Four heavy joints of a trailer-lifting boom each turn on a ground steel pin of 69.75 mm, inside a steel eye with an 85 mm bore, 80 mm long. The part needed here is the bearing between pin and eye. The worst joint carries 288 kN while it swings 20° in 10 s, and 432 kN over bumps while it stands still, outdoors, in salt and grit; grease arrives through a 6.6 mm radial way at the middle of the eye's length. Yearly need: 120.

Slow swinging under high load suits a greased plain bush. It is turned from phosphor bronze tube, 80 mm long to fill the eye.

The bore is 70 mm. Less groove and lead-ins, 72 mm of length carries the load: 288,000/(70 × 72) = 57 MPa, at only about 1 mm/s. Bumps bring 86 MPa, without sliding.

The outside is 0.095 mm larger than the eye, so the bush is pressed in and stays put. Pressing can close the bore by about that much, which still leaves some 0.15 mm round the pin for grease.

A groove 6 mm wide and 1.5 mm deep runs round the middle of the bore. One 6.6 mm hole feeds it and must be lined up with the eye's grease way when the bush goes in. Lead-ins of 1 mm at both ends, inside and out, guide the bush into the eye and the pin into the bush.

The model, in build123d:

```python
"""Bush."""

from build123d import *

RIGHT = (-1, 0, 0)
UP = (0, 0, 1)
CUT = Mode.SUBTRACT
PIN_D = 70
EYE_W = 80
GREASE_GROOVE = (6, 1.5)  # round the middle of each bush's bore
BUSH_D, BUSH_GRIP = 85, 0.095  # the bush is this much larger than the eye's bore
COLLAR = 7
LEAD_IN = 1


def outline(points, radius=0):
    """A polygon; a third number in a point, or else radius, rounds that corner."""
    with BuildSketch() as shape:
        Polygon(*[p[:2] for p in points], align=None)
        for p in points:
            if r := p[2] if len(p) > 2 else radius:
                fillet(shape.vertices().sort_by_distance((*p[:2], 0))[0], r)
    face = shape.sketch.face()
    return face if face.normal_at().Z > 0 else -face


def peg(start, way, d, length, mode=Mode.ADD):
    add(Solid.make_cylinder(d / 2, length, Plane(start, z_dir=way)), mode=mode)


def turned(points, axis=Axis.Z, mode=Mode.ADD):
    """Revolves a half section of (radius, distance along the axis) points."""
    across = Plane(axis.position, z_dir=axis.direction).x_dir
    with BuildSketch(Plane(axis.position, across, across.cross(axis.direction))) as section:
        add(outline(points))
    revolve(section.sketch, axis, mode=mode)


def bored(holes):
    """Cuts holes given as (mouth, way in, diameter, depth)."""
    add([Solid.make_cylinder(d / 2, depth, Plane(at, z_dir=way)) for at, way, d, depth in holes], mode=CUT)


def sleeve(bore, d, start, end, collar=None):
    """The half section of a sleeve with a lead-in at each end; one that is pushed into a plate stops on a collar."""
    r, big = d / 2, d / 2 + COLLAR * (collar is not None)
    step = [] if collar is None else [(r, collar), (big, collar)]
    outside = [(r - LEAD_IN, start), (r, start + LEAD_IN), *step, (big, end - LEAD_IN), (big - LEAD_IN, end)]
    return (
        outside + [(bore / 2 + LEAD_IN, end), (bore / 2, end - LEAD_IN), (bore / 2, start + LEAD_IN), (bore / 2 + LEAD_IN, start)]
    )


BUSH = sleeve(PIN_D, BUSH_D + BUSH_GRIP, -EYE_W / 2, EYE_W / 2)

with BuildPart() as part:
    turned(BUSH)
    peg((0, 0, -GREASE_GROOVE[0] / 2), UP, PIN_D + 2 * GREASE_GROOVE[1], GREASE_GROOVE[0], mode=CUT)
    bored([((BUSH_D, 0, 0), RIGHT, 6.6, BUSH_D)])  # pressed in with this hole under the grease way

result = part.part
```
